Where two walls of a painted box meet, the tips of their joint would show end grain. This piece covers them and finishes the corner.

Measured from the box's outer corner:
- the joint's tips stop 2.5 mm behind each outer face;
- each wall's outer skin begins 7 mm along the face;
- the walls are 66 mm high, stand on a base board and have horizontal grain.

Requirements:
- Flush with both faces and, at mid-season, with the rim, on which a lid rests. It may rise 0.3 mm above the rim in dry months.
- The walls' height changes by 1.4% over the year, half of it each way from the mean. The piece must neither split them nor press on the base board.
- It carries no load while flush. When it stands above the rim, the lid and a hand leaning on it may put up to 100 N on it.
- One shape for all four corners; 800 a year.

The space left by the walls is an angle, so the post is one: two legs 7 mm wide and 2.5 mm thick. It is maple, painted black, sawn from square stock and hollowed on the router.

Its grain runs upright, because a strip this thin with grain across it would snap. It therefore crosses the walls' grain, and glue over the full height would fight their movement. Glued only near mid-height, it lets the walls slide past both ends. Each 33 mm half moves 0.7%, or 0.23 mm, from its mean.

The post is 65.75 mm high and set flush with the rim, so a gap of 0.25 mm at the foot takes that movement. At the top it rises 0.23 mm at the driest, within the allowance. The lid may then rest on it, and the glue, over 30 mm of its height, holds 100 N easily.

Each outer face has a V-groove 0.4 mm deep down its middle. The section is symmetric about the diagonal, so one post fits every corner.

The part in CadQuery (millimetres):

```python
"""Corner post. The origin is the outer corner; each outer face has a quirk."""

import cadquery as cq

WALL_H = 66
POST_FACE, QUIRK_AT, QUIRK_DEPTH = 7, 3.5, 0.4
POST_T = 2.5
PLAY = 0.5
POST_H = WALL_H - PLAY / 2  # flush with the rim and glued at mid-height, the posts let the walls shrink

quirks = (
    cq.Workplane("XY")
    .pushPoints([(QUIRK_AT, 0), (0, QUIRK_AT)])
    .polygon(4, 2 * QUIRK_DEPTH)
    .extrude(POST_H)
)

post = (
    cq.Workplane("XY")
    .box(POST_FACE, POST_T, POST_H, centered=False)
    .union(cq.Workplane("XY").box(POST_T, POST_FACE, POST_H, centered=False))
    .cut(quirks)
)

result = post
```
